Background: a slow cooker is warmed by a flexible mica band wrapped round an aluminium well. Something must hold that band tight all round while the well grows and shrinks.

Requirements, with radii from the well's axis and heights from the band's middle:
- The band's outside radius is 100.7 mm, its height 30 mm. It covers 342°, leaving a gap of 18°.
- A lead block stands out from the band, starting 14 mm below the middle.
- An extension spring bridges the gap. Its end hooks are 4 mm inside, of 1 mm wire, and it is 40 mm long over the hooks when fitted. It pulls 25 N, a few newtons more when hot.
- The spring must hook on by hand and not creep off.
- A steel shell surrounds everything at 109.3 mm radius.
- The band runs at about 200 °C.
- 500,000 are needed a year.

A thin strip under tension presses evenly on a round band, so this is 0.5 mm galvanised DX51D, stamped, bent at the ends and rolled. It is 26 mm wide: that covers most of the band and passes 1 mm above the lead block.

The strip wraps 337° of the band, and each end turns outward into a lug. The lug narrows to a finger 3 mm wide and 3 mm long, which fits inside the spring's 4 mm hook. The lugs lean apart, 8° each, so the pull slides the hooks toward the roots and not off the tips.

The finger is the narrowest section. With the wire 0.6 mm beyond its root, 25 N gives 15 N mm on a modulus of 0.125 mm³, or 120 MPa. The bend at the lug's foot, at full width but with a longer lever, sees about as much.

A 3 mm pilot hole sits opposite the gap, well away from the bends.

CAD program (FreeCAD, mm):

```python
"""Heater strap."""

import FreeCAD as App
import Part
from FreeCAD import Vector
from math import cos, radians, sin

LINER_LAND = 98.5
LINER_T = 0.8
HEATER_T = 1.5
BAND_PINCH = 0.1
HEATER_R = LINER_LAND + LINER_T - BAND_PINCH
STRAP_W, STRAP_T, STRAP_GAP, STRAP_LEAD, STRAP_PILOT = 26, 0.5, 23, 1.5, 3
LUG_R, LUG_H, LUG_LEAN, FINGER_W, FINGER_H = 0.5, 3.1, 8, 3, 3


def polar(r, angle):
    return Vector(r * cos(radians(angle)), r * sin(radians(angle)), 0)


STRAP_R = HEATER_R + HEATER_T - BAND_PINCH
LUG_BEND = 90 - STRAP_GAP / 2 + LUG_LEAN


def lug(r, side):
    """The points of a lug from the ring to its tip, at bend radius r: side is 1 above the gap's middle, -1 below."""
    heading = STRAP_GAP / 2 - 90
    centre = polar(STRAP_R + STRAP_T + LUG_R, STRAP_GAP / 2) + polar(STRAP_LEAD, heading)
    bend = [centre + polar(r, heading - 90 + a) for a in (0, LUG_BEND / 2, LUG_BEND)]
    ring = polar(STRAP_R + STRAP_T + LUG_R - r, STRAP_GAP / 2)
    tip = bend[-1] + polar(LUG_H + FINGER_H, LUG_LEAN)
    return [Vector(p.x, side * p.y, 0) for p in (ring, *bend, tip)]


upper_in, lower_in = lug(LUG_R + STRAP_T, 1), lug(LUG_R + STRAP_T, -1)
upper_out, lower_out = lug(LUG_R, 1), lug(LUG_R, -1)

outline = [
    Part.Arc(upper_in[0], Vector(-STRAP_R, 0, 0), lower_in[0]),
    Part.LineSegment(lower_in[0], lower_in[1]),
    Part.Arc(lower_in[1], lower_in[2], lower_in[3]),
    Part.LineSegment(lower_in[3], lower_in[4]),
    Part.LineSegment(lower_in[4], lower_out[4]),
    Part.LineSegment(lower_out[4], lower_out[3]),
    Part.Arc(lower_out[3], lower_out[2], lower_out[1]),
    Part.LineSegment(lower_out[1], lower_out[0]),
    Part.Arc(lower_out[0], Vector(-STRAP_R - STRAP_T, 0, 0), upper_out[0]),
    Part.LineSegment(upper_out[0], upper_out[1]),
    Part.Arc(upper_out[1], upper_out[2], upper_out[3]),
    Part.LineSegment(upper_out[3], upper_out[4]),
    Part.LineSegment(upper_out[4], upper_in[4]),
    Part.LineSegment(upper_in[4], upper_in[3]),
    Part.Arc(upper_in[3], upper_in[2], upper_in[1]),
    Part.LineSegment(upper_in[1], upper_in[0]),
]
profile = Part.Face(Part.Wire([curve.toShape() for curve in outline]))
strap = profile.extrude(Vector(0, 0, STRAP_W)).translated(Vector(0, 0, -STRAP_W / 2))

for side in (1, -1):
    tip = lug(LUG_R + STRAP_T / 2, side)[-1]
    for z in (FINGER_W / 2, -FINGER_W / 2 - STRAP_W):
        notch = Part.makeBox(2 * FINGER_H, 2, STRAP_W, Vector(-FINGER_H, -1, z))
        notch = notch.rotated(Vector(0, 0, 0), Vector(0, 0, 1), side * LUG_LEAN)
        strap = strap.cut(notch.translated(tip))

pilot = Part.makeCylinder(STRAP_PILOT / 2, 4, Vector(-STRAP_R - 2, 0, 0), Vector(1, 0, 0))

result = strap.cut(pilot)
Part.show(result)
```
